- Closes the rear of a robot's base and holds its plugs; it must come off with the cables attached.
- Opening behind it: 164 × 100 mm, in a face 200 × 138 mm. Six M5 threads at (±90, ±58) and (0, ±58) from the middle. All places are seen from outside, x to the right and y up.
- Two heavy-duty sockets at (59, 0) and (11, 0): bodies 34 × 66 mm, M4 screws on 32 × 83 mm.
- A user socket at (−34, 39) and an air port at (−64, 39), both with M16×1.5 shanks.
- Battery access at (−50, −14), 56 × 66 mm clear; its lid has two M4 screws 75 mm apart, upright.
- The plate is earthed through a socket's shell.
- Plugs are pulled by hand. Welding shop. 3,000 a year.

Everything here screws in from outside, and nobody can hold nuts behind a closed box. So the plate carries the threads itself. Steel S235 of 5 mm gives M4 seven turns and M16×1.5 three, enough for hand-pulled plugs; 2 mm sheet would need inserts or weld nuts.

I cut it by laser to 196 × 132 mm, 1 to 3 mm inside the edge of its seat. The socket windows are 35 × 68 mm, a millimetre or two over the bodies. The M4 and M16 holes are drilled and tapped in a jig afterwards.

The two M16 holes sit at y = 40.5, which is 1.5 mm above the brief's places. The air port's hexagon measures 24 mm over its corners and stops at any angle, so from y = 39 a corner could reach down to 27. The battery lid, 84 mm high, ends at 28 and then wouldn't lie flat. With both holes at y = 40.5 the corner stays 0.5 mm clear of the lid, and the shanks 1.5 mm inside the opening. Only the socket and the port screw in there, so no other piece has to change.

Zinc plating, not paint, keeps the surface conductive, so the socket's shell earths the plate without a wire of its own.

CAD program (CadQuery, mm):

```python
"""Connector plate, seen from outside: x to the right, y up from its middle; the outer face is at z = 5."""

import cadquery as cq

CLEAR = {3: 3.4, 4: 4.5, 5: 5.5, 6: 6.6, 8: 9, 10: 11, 16: 18}
PORT_THREAD = (16, 1.5)


def grid(du, dv, at=(0, 0)):
    return [(at[0] + a * du / 2, at[1] + b * dv / 2) for a, b in ((1, 1), (-1, 1), (-1, -1), (1, -1))]


def window(width, height, radius, at):
    return cq.Workplane("XY").center(*at).rect(width, height).extrude(PANEL_T).edges("|Z").fillet(radius)


PANEL_SCREWS = [*grid(180, 116), (0, 58), (0, -58)]
POWER_SOCKET_AT, SIGNAL_SOCKET_AT, USER_SOCKET_AT, AIR_PORT_AT, HATCH_AT = (59, 0), (11, 0), (-34, 40.5), (-64, 40.5), (-50, -14)  # the air port's hexagon clears the battery lid, which ends at y = 28
SOCKET_SCREWS = [*grid(32, 83, POWER_SOCKET_AT), *grid(32, 83, SIGNAL_SOCKET_AT)]
HATCH_SCREWS = [(HATCH_AT[0], HATCH_AT[1] + side * 75 / 2) for side in (1, -1)]
PANEL_T = 5

plate = cq.Workplane("XY").rect(196, 132).extrude(PANEL_T).edges("|Z").fillet(6)

for at in (POWER_SOCKET_AT, SIGNAL_SOCKET_AT):
    plate = plate.cut(window(35, 68, 3, at))
plate = plate.cut(window(56, 66, 1.5, HATCH_AT))

result = (
    plate.faces(">Z")
    .workplane(origin=(0, 0, PANEL_T))
    .pushPoints(PANEL_SCREWS)
    .hole(CLEAR[5])
    # sockets and hatch
    .faces(">Z")
    .workplane(origin=(0, 0, PANEL_T))
    .pushPoints([*SOCKET_SCREWS, *HATCH_SCREWS])
    .hole(4)
    # user socket and air port
    .faces(">Z")
    .workplane(origin=(0, 0, PANEL_T))
    .pushPoints([USER_SOCKET_AT, AIR_PORT_AT])
    .hole(PORT_THREAD[0])
)
```
